This piece carries the three bearings of a small live spindle and closes the front of a 22 mm tubular body, which is held in a 22 mm split holder. Take the body's front face as datum. Behind it the body offers an M20x0.5 thread for 5 mm and a 19 mm bore from 6 to 15 mm. A pair of bearings, 16 mm outside, lies 19.3 to 11.3 mm ahead; a third, also 16 mm, lies 4 to 8 mm behind, with a wave washer 15.6 x 12.8 mm and 0.9 mm high in front of it. A cover with an M17x0.5 thread presses on the pair from the front, and the rear of its flange is 24.8 mm ahead. A 10.4 mm sleeve turns between the bearings. The pair takes 150 N backwards and 67 N sideways, the third 37 N. Coolant reaches the outside; 1,500 yearly.

Two bearing seats must share an axis with the body, so one piece holds both. Stainless steel 420 resists the coolant. It is turned from bar, hardened, and ground on the seats, the pilot and the 22 mm outside.

Between the two 16 mm seats the bore narrows to 13 mm. The front end of this waist takes the thrust on a shoulder 1.5 mm wide. Its rear end backs the wave washer. The sleeve turns inside it with 1.3 mm of room all round.

At the rear, an M20x0.5 thread pulls the nose against the body, and an 18.99 mm pilot centres it in the 19 mm bore, because a thread alone would not. The front face stops 0.3 mm short of the cover's flange, so that the cover tightens on the bearings and not on the nose. Reliefs end both threads.

CAD program (build123d, mm):

```python
"""Nose, along z from its front face (z = 0) to the rear; the body's front face is at z = 24.5.

The stations that end in _X count from the cover's front face, 2.3 mm ahead of the nose.
"""

from build123d import *

BODY_D = 22
EDGE, BREAK = 0.3, 0.15  # chamfers, broken edges
RELIEF, UNDERCUT, OVERCUT = 1, 0.8, 0.2  # thread reliefs: width, under a male and over a female thread
PILOT_PLAY = 0.02
SPINDLE_BEARING = (8, 16, 4)  # angular contact: a matched pair back to back in front, the third sprung
JOURNAL_D, SEAT_D, RING_W = SPINDLE_BEARING
SPINDLE_WAVE = (15.6, 12.8, 0.2, 0.9)  # 1.9 high when free
NOSE_L = 24.5
NOSE_CHAMFER = 1.3
BODY_THREAD, BODY_THREAD_L, SPIGOT_L, TAIL_BEARING_SINK = 20, 5, 9, 1  # M20x0.5, into the body's front
STACK_D = 19
SHOULDER_D = 13
COVER_H = 2
COVER_GAP = 0.3
COVER_THREAD = 17
COVER_L = 7.5
NOSE_X = COVER_H + COVER_GAP
SEAM_X = NOSE_X + NOSE_L
SHOULDER_X = COVER_L + 2 * RING_W
LOCK_NUT_X = SEAM_X + SPIGOT_L - TAIL_BEARING_SINK
TAIL_BEARING_X = LOCK_NUT_X - RING_W


def steps(z, *lands):
    """A stepped profile that starts at z; each land is (diameter, z of its end)."""
    points = []
    for d, end in lands:
        points += [(d, z), (d, end)]
        z = end
    return points


def chamfered(profile, front=EDGE, rear=EDGE):
    """The profile with its two ends chamfered; negative sizes for a bore."""
    (d0, z0), *middle, (d1, z1) = profile
    start = [(d0 - 2 * front, z0)] * bool(front) + [(d0, z0 + abs(front))]
    return start + middle + [(d1, z1 - abs(rear))] + [(d1 - 2 * rear, z1)] * bool(rear)


def half_section(outside, inside=None):
    inside = inside or [(0, outside[0][1]), (0, outside[-1][1])]
    with BuildSketch(Plane.XZ) as section:
        Polygon(*dict.fromkeys((d / 2, z) for d, z in inside + outside[::-1]), align=None)
    return section.sketch


NOSE_PILOT_D = STACK_D - PILOT_PLAY / 2
NOSE_END = NOSE_L + SPIGOT_L
NOSE_OUT = [*chamfered(steps(0, (BODY_D, NOSE_L)), NOSE_CHAMFER, BREAK),
            *chamfered(steps(NOSE_L, (BODY_THREAD - UNDERCUT, NOSE_L + RELIEF), (BODY_THREAD, NOSE_L + BODY_THREAD_L)), 0),
            *chamfered(steps(NOSE_L + BODY_THREAD_L, (NOSE_PILOT_D, NOSE_END)), 0)]
NOSE_IN = [*steps(0, (COVER_THREAD, COVER_L - NOSE_X - RELIEF), (COVER_THREAD + OVERCUT, COVER_L - NOSE_X)),
           *chamfered(steps(COVER_L - NOSE_X, (SEAT_D, SHOULDER_X - NOSE_X), (SHOULDER_D, TAIL_BEARING_X - SPINDLE_WAVE[3] - NOSE_X), (SEAT_D, NOSE_END)), -BREAK, -BREAK)]

with BuildPart() as nose:
    revolve(half_section(NOSE_OUT, NOSE_IN), Axis.Z)

result = nose.part
```
